Under the drone's belly we need one part that holds the landing gear up and carries the payload. Datum: the body's axis and this part's upper face; x across, y aft.

Four M4 studs come down at (±84, ±42), with 7 mm spacers that end at the datum face; wing nuts go on below. Two 16 mm leg tubes cross above at y = ±62, their undersides 2.15 mm higher. They are to be pressed up at x = ±79 through rubber pads, 14 × 10 × 2.5 mm, that this part carries. Payloads of up to 3 kg hang on four M3 threads at (±68, ±42).

A breather at (−14, 92) and a connector at (14, 92), each up to 20 mm across, hang down past the datum face and must stay reachable. Bars of the landing gear run fore and aft at x = ±134, 8 mm thick. It comes off by hand for transport. Weather: rain, dust. 100 a year.

The payload's threads lie only 16 mm from the studs, so its 30 N has a short way to go. A flat plate does it: 2 mm 6061-T6, laser-cut and anodised, with no tooling.

Two beams, 14 mm wide, run across at y = ±42 through studs and payload threads. The threads are clinch nuts in 4.2 mm holes. Beside each stud the sheet is left solid as a tab that reaches under the leg tube and carries the rubber pad. With the plate home against the spacers, the pad is squeezed from 2.5 to 2.15 mm, so the spacers set the grip and not the user's hand.

Everything else is window. The rear one leaves breather and connector free, and a 5 mm rim ties the tabs and beams together. The outside radius is 113 mm, which passes the landing gear's bars with 17 mm to spare, so the plate comes off without disturbing them.

CAD program (CadQuery, mm):

```python
"""Belly plate. Two beams take the payload to the studs; beside each stud a tab presses a leg tube up.

z = 0 is the underside; the brief's datum, the upper face, is at z = 2."""

import math

import cadquery as cq

CLEAR_M4 = 4.5
CLINCH_HOLES = {3: 4.2, 4: 5.4}  # for self-clinching nuts and standoffs
STUD_X = 84
STUD_Y = 42
STUDS = [(sx * STUD_X, sy * STUD_Y) for sx in (1, -1) for sy in (1, -1)]
BELLY_PLATE_R, BELLY_PLATE_T, BELLY_RIM, BEAM_W = 113, 2, 5, 14
LEG_PAD_X, LEG_PAD = 79, (14, 10, 2.5)  # rubber between plate and leg tube, squeezed by a seventh
PAYLOAD_X = 68  # four M3 for the payload, next to the studs that carry it
PAYLOAD_HOLES = [(sx * PAYLOAD_X, sy * STUD_Y) for sx in (1, -1) for sy in (1, -1)]

tab = LEG_PAD_X - LEG_PAD[0] / 2
window_r = BELLY_PLATE_R - BELLY_RIM
beam_in, beam_out = STUD_Y - BEAM_W / 2, STUD_Y + BEAM_W / 2

# window between the beams
mid_x = math.sqrt(window_r**2 - beam_in**2)
middle = (
    cq.Workplane("XY")
    .moveTo(-mid_x, -beam_in)
    .lineTo(mid_x, -beam_in)
    .threePointArc((window_r, 0), (mid_x, beam_in))
    .lineTo(-mid_x, beam_in)
    .threePointArc((-window_r, 0), (-mid_x, -beam_in))
    .close()
    .extrude(BELLY_PLATE_T)
    .edges("|Z")
    .fillet(5)
)

# window outside each beam, between the tabs
tab_y = math.sqrt(window_r**2 - tab**2)
outer = (
    cq.Workplane("XY")
    .moveTo(-tab, beam_out)
    .lineTo(tab, beam_out)
    .lineTo(tab, tab_y)
    .threePointArc((0, window_r), (-tab, tab_y))
    .close()
    .extrude(BELLY_PLATE_T)
    .edges("|Z")
    .fillet(5)
)

plate = (
    cq.Workplane("XY")
    .circle(BELLY_PLATE_R)
    .extrude(BELLY_PLATE_T)
    .cut(middle)
    .cut(outer)
    .cut(outer.mirror("XZ"))
)
for places, d in ((STUDS, CLEAR_M4), (PAYLOAD_HOLES, CLINCH_HOLES[3])):
    plate = plate.faces(">Z").workplane(origin=(0, 0, BELLY_PLATE_T)).pushPoints(places).hole(d)

result = plate
```
